Needed: 120 a year, two for each ceiling-rail robot. The part sits at one end of the rail and holds the two rubber buffers that catch the robot if it fails to stop.

Datum: the rail's end, on the centreline of its underside; y runs inward along the rail, z up.

- Rail flange: 100 mm wide, 6 mm thick, with two holes for M6 at y = 25 and 65.
- Buffers: 30 mm across, each with one M8 stud, at x = ±68 and z = −30. They seat on a face at y = 94 and point inward.
- Load: 1,450 N on each buffer at once, along the rail and outward.
- The robot's roof can run under the bracket, with its top at z = −56.
- Damp air, up to 40 °C.

Both buffers push 30 mm below the rail, so the bracket is bent as well as pushed: 2,900 N at 27 mm from the middle of its plate is 78 N m. Thickness follows from that. Through the first bolt hole the plate is 146 mm wide net, and at 6 mm it sees about 90 MPa. At 4 mm it would be 209 MPa, too near S235's yield of 235.

One angle of mild steel does the job, laser-cut, folded once, tumbled and powder coated. The upright is 168 mm wide to back both buffers fully, and ends at z = −46, 10 mm above the robot's roof.

The plate under the rail runs from the buffers to the rail's end and tapers to 40 mm. A run-in presses its tip up against the flange, so the long plate gives the bolt nearest the buffers a 65 mm lever and keeps its pull near 1.2 kN.

CAD program (build123d, mm):

```python
"""Stop bracket. The origin lies on the face that the buffers seat on, 94 mm in from the rail's end and level with its underside; y runs outward to the rail's end, z up."""

import math
from build123d import *

CLEAR = {3: 3.4, 4: 4.5, 5: 5.5, 6: 6.6, 8: 9, 10: 11, 12: 13.5, 16: 17}
SPLICE_HOLES = (25, 65)
STOP_T = 6
STOP_SET = 94
BUFFER_X = 68
BUFFER_DROP = 30
SHEET, BEND = 2, 2
BRACKET_W = 168
DOWN = (Align.CENTER, Align.CENTER, Align.MAX)
X, Y, Z = Vector(1, 0, 0), Vector(0, 1, 0), Vector(0, 0, 1)


def seat(x, y, z, way=Z):
    """A place whose z axis points out of the work; on upright faces its y axis points up."""
    return Plane((x, y, z), x_dir=X if abs(way.Z) > 0.99 else Z.cross(way), z_dir=way).location


def outline(points):
    """A face through (x, y) corners; a third number rounds the corner, or chamfers it if negative."""
    corners, ends, edges = [Vector(*p[:2]) for p in points], [], []
    for k, (corner, point) in enumerate(zip(corners, points)):
        size = point[2] if len(point) > 2 else 0
        back, on = (corners[k - 1] - corner).normalized(), (corners[(k + 1) % len(points)] - corner).normalized()
        half = math.radians(back.get_angle(on)) / 2
        reach = size / math.tan(half) if size > 0 else -size
        ends.append((corner + back * reach, corner + on * reach))
        if size > 0:
            edges.append(Edge.make_three_point_arc(ends[-1][0], corner + (back + on).normalized() * size * (1 / math.sin(half) - 1), ends[-1][1]))
        elif size < 0:
            edges.append(Edge.make_line(*ends[-1]))
    edges += [Edge.make_line(a[1], b[0]) for a, b in zip(ends, ends[1:] + ends[:1]) if (a[1] - b[0]).length > 1e-6]
    face = Face(Wire(edges))
    return face if face.normal_at().Z > 0 else -face


def mirrored(half):
    """The corners of an outline that is symmetric about x = 0, from those of its right half."""
    return half + [(-p[0], *p[1:]) for p in half[::-1]]


def strip(points, t=SHEET, r=BEND):
    """The section of a bent sheet: one face runs through the points, the metal lies on its left."""
    line = [Vector(*p) for p in points]
    left = [Z.cross((b - a).normalized()) for a, b in zip(line, line[1:])]
    near, far = [], []
    for k, p in enumerate(line):
        before, after = left[max(k - 1, 0)], left[min(k, len(left) - 1)]
        q, turn = p + (before + after) * (t / (1 + before.dot(after))), before.cross(after).Z
        radii = (0, 0) if abs(turn) < 1e-9 else (r + t, r) if turn > 0 else (r, r + t)
        near.append((p.X, p.Y, radii[0]))
        far.append((q.X, q.Y, radii[1]))
    return outline(near + far[::-1])


def holes(places, d, depth):
    with Locations(*places):
        Cylinder(d / 2, depth, align=DOWN, mode=Mode.SUBTRACT)


STOP_BOLTS = [(0, STOP_SET - y) for y in SPLICE_HOLES]

with BuildPart() as bracket:
    extrude(Plane.YZ * strip([(20, 0), (0, 0), (0, -46)], STOP_T, STOP_T), amount=BRACKET_W / 2, both=True)
    extrude(outline(mirrored([(BRACKET_W / 2, 20), (20, STOP_SET, 5)])), amount=-STOP_T)
    holes(STOP_BOLTS, CLEAR[6], STOP_T)
    holes([seat(x * BUFFER_X, 0, -BUFFER_DROP, -Y) for x in (-1, 1)], CLEAR[8], STOP_T)

result = bracket.part
```
